The still ring of a planetary stage, clamped between an input cover and a hollow axle. Datum: the cover's flange face, positive toward the axle.
- Planets: three, module 0.8, 30 teeth, shift −0.3, at 16.8 mm centres, from 18 to 28 mm. With a 12-tooth sun the stage must give 7:1.
- Cover: 59.99 mm spigot, 8 mm long.
- Axle: flange face at 5 mm, 66 mm bore behind an O-ring groove.
- A carrier disc turns from 28.5 mm on.
- Six M5 screws on an 86 mm circle and a 5 mm dowel at 150° pass through; flanges are 95 mm across.
- Both joints must keep grease in. The O-ring toward the cover, 60 × 1.5 mm, needs a seat here.
- Loads: 19 Nm on the teeth, and 5.3 kN across the axis from the wheel.
- Quantity: 400 a year.

For 7:1 with a 12-tooth sun, the ring needs 72 teeth. They also have to be concentric with the cover and the axle, so one piece carries both pilots and the teeth.

It is turned from 42CrMo4 tube, used at 30 HRC as sold. Each mesh carries only 19 / (3 × 0.029) = 220 N, so I leave out hardening, which could pull the thin ring out of round.

The tooth roots reach 59.1 mm, just inside the 60 mm bore for the cover, so a broach can run straight through. The teeth are 11 mm long and cover the planets' full width.

The outside is 65.99 mm and slides into the axle without shake. It leaves 3.4 mm of wall behind the roots. A 5 mm flange takes the screws and the dowel, and a recess 1.15 mm deep in its face squeezes the O-ring.

CAD program (CadQuery, mm):

```python
"""Fixed ring gear. The cover's flange face, the brief's datum, is at z = -46 here; z rises toward the axle."""

import cadquery as cq
from math import acos, atan, cos, degrees, pi, radians, sin, sqrt, tan

M5_CLEAR = 5.5  # clearance hole
PRESSURE_ANGLE = 20
LOCATE = 0.01  # off a shaft that slides in without shake: H7/h6
MOUTH = 0.3  # chamfer of the turned edges
O_DEPTH = 1.15
O_WIDTH = 2.2


def polar(radius, angle):
    return radius * cos(radians(angle)), radius * sin(radians(angle))


AXLE_SCREW_R = 43
AXLE_SCREWS = 6
AXLE_DOWEL_PASS = 5.1
AXLE_DOWEL_XY = polar(AXLE_SCREW_R, 150)
MODULE, TEETH, SHIFT, BACKLASH = 0.8, 72, -0.3, -0.04
ANNULUS_ADDENDUM = 0.75
STAGE_1 = (-28, -18)
FLANGE_D = 95
ANNULUS_FACE = -46
AXLE_FACE = -41
ANNULUS_1_D = 66
COVER_SPIGOT_D = 60
THROUGH = 200

annulus_bore = MODULE * (TEETH + 2 * SHIFT - 2 * ANNULUS_ADDENDUM)
tip_d = MODULE * (TEETH + 2 + 2 * SHIFT)


def flank(low, high):
    """(radius, half angle) of three points up one involute flank."""
    alpha = radians(PRESSURE_ANGLE)
    base = MODULE * TEETH / 2 * cos(alpha)
    at_base = (pi / 2 + 2 * SHIFT * tan(alpha) - BACKLASH / MODULE) / TEETH + tan(alpha) - alpha
    first, last = (tan(acos(base / r)) for r in (low, high))
    rolls = [first + (last - first) * (k / 2) ** 0.8 for k in range(3)]
    return [(base * sqrt(1 + roll**2), degrees(at_base - roll + atan(roll))) for roll in rolls]


def toothed(low, high, start=0):
    """The outline of a disc with involute teeth from radius low to high; the first tooth points along the angle start."""
    (_, foot), (middle_r, middle), (_, tip) = flank(low, high)
    pitch = 360 / TEETH
    outline = cq.Workplane("XY").moveTo(*polar(low, start - foot))
    for k in range(TEETH):
        angle = start + k * pitch
        outline = (
            outline
            .threePointArc(polar(middle_r, angle - middle), polar(high, angle - tip))
            .threePointArc(polar(high, angle), polar(high, angle + tip))
            .threePointArc(polar(middle_r, angle + middle), polar(low, angle + foot))
            .threePointArc(polar(low, angle + pitch / 2), polar(low, angle + pitch - foot))
        )
    return outline.close()


# half section as (radius, z) corners, up the outside and down the bore
flange_r = FLANGE_D / 2
body_r = (ANNULUS_1_D - LOCATE) / 2
bore_r = annulus_bore / 2
spigot_r = COVER_SPIGOT_D / 2
groove_r = spigot_r + O_WIDTH
groove_z = ANNULUS_FACE + O_DEPTH
bore_z = STAGE_1[0] - 1
section = [
    (flange_r, ANNULUS_FACE),
    (flange_r, AXLE_FACE),
    (body_r, AXLE_FACE),
    (body_r, STAGE_1[1]),
    (bore_r, STAGE_1[1]),
    (bore_r, bore_z),
    (spigot_r, bore_z),
    (spigot_r, groove_z),
    (groove_r, groove_z),
    (groove_r, ANNULUS_FACE),
]
hollow_corners = [(body_r, AXLE_FACE), (spigot_r, bore_z), (groove_r, groove_z)]


def is_outer_edge(edge):
    return not any(
        abs(edge.radius() - r) < 0.01 and abs(edge.Center().z - z) < 0.01
        for r, z in hollow_corners
    )


ring = (
    cq.Workplane("XZ")
    .polyline(section)
    .close()
    .revolve(360, (0, 0, 0), (0, 1, 0))
    .edges("%CIRCLE")
    .filter(is_outer_edge)
    .chamfer(MOUTH)
)

# through holes for the six screws and for the dowel
flange_top = cq.Workplane("XY", origin=(0, 0, AXLE_FACE))
ring = ring.copyWorkplane(flange_top).polarArray(AXLE_SCREW_R, 0, 360, AXLE_SCREWS).hole(M5_CLEAR)
ring = ring.copyWorkplane(flange_top).pushPoints([AXLE_DOWEL_XY]).hole(AXLE_DOWEL_PASS)

# the broach of the ring gear
broach = toothed(annulus_bore / 2 - 0.05, tip_d / 2 + 0.25 * MODULE, 180 / TEETH).extrude(-THROUGH)

result = ring.cut(broach)
```
